Three generator leads, each 6 mm thick, leave an engine side by side beneath a sheet-metal guard. Above the guard a rotor spins at 7,000 rpm. Design the holder that keeps the leads under the guard and apart from each other.

- The guard is 1.52 mm aluminium with a slot of 24 × 6 mm, its long side across the leads.
- Over the slot, the rotor's edge is 8 mm above the guard's lower face. Keep at least 3 mm from it.
- The leads' pitch should be 9 mm.
- Below the guard there is room for 15 mm.

The leads are threaded through before their ends are fixed. The holder should go in without tools or screws, since a loose screw here would end in the rotor. It lives beside a hot two-stroke engine, with vibration and some oil. One per aircraft, so 100 a year.

With no screws allowed, the holder buttons into the slot, so it has to be elastic and stand engine heat. Silicone does both. At 100 a year a mould isn't justified; the whole shape is one flat profile, so it is laser cut from 6 mm sheet, the width of the slot.

The body hangs under the guard, 30 mm long and 12 mm deep. Three 6 mm holes at 9 mm pitch leave 3 mm of rubber between the leads, and 3 mm above and below them.

A neck, 24 mm long and 1.52 mm high, fills the slot. Above it a head overhangs by 1.2 mm at each end, with sloping flanks that squeeze through from below and then spring out. The head rises 2.5 mm over the guard, which leaves 4 mm to the rotor. The body is wider than the slot, so the cleat can't be drawn up through it.

The part in CadQuery (millimetres):

```python
"""Phase cleat. Drawn flat; the guard's sheet lies on y = 0, and the leads under it."""

import cadquery as cq

GUARD_GAUGE = 1.52
LEAD_CLEATS = {"Phase cleat": (6, 3, 6), "Signal cleat": (3, 2, 4)}  # diameter and number of the leads, and the cleat's thickness; the cleats button into the guard
CLEAT_WEB, CLEAT_BARB = 3, (1.2, 2.5)


def cleat_sizes(name):
    """The places of a cleat's holes along it, their distance from the guard, and the length of its neck."""
    d, count, _ = LEAD_CLEATS[name]
    return [(k - (count - 1) / 2) * (d + CLEAT_WEB) for k in range(count)], CLEAT_WEB + d / 2, count * (d + CLEAT_WEB) - CLEAT_WEB


name = "Phase cleat"

(spots, drop, neck), (barb, head) = cleat_sizes(name), CLEAT_BARB
half = [(neck / 2 + CLEAT_WEB, -2 * drop), (neck / 2 + CLEAT_WEB, 0), (neck / 2, 0), (neck / 2, GUARD_GAUGE), (neck / 2 + barb, GUARD_GAUGE), (neck / 2 - 1, GUARD_GAUGE + head)]

result = (
    cq.Workplane("XY")
    .polyline(half + [(-x, y) for x, y in reversed(half)])
    .close()
    .pushPoints([(x, -drop) for x in spots])
    .circle(LEAD_CLEATS[name][0] / 2)
    .extrude(LEAD_CLEATS[name][2] / 2, both=True)
)
```
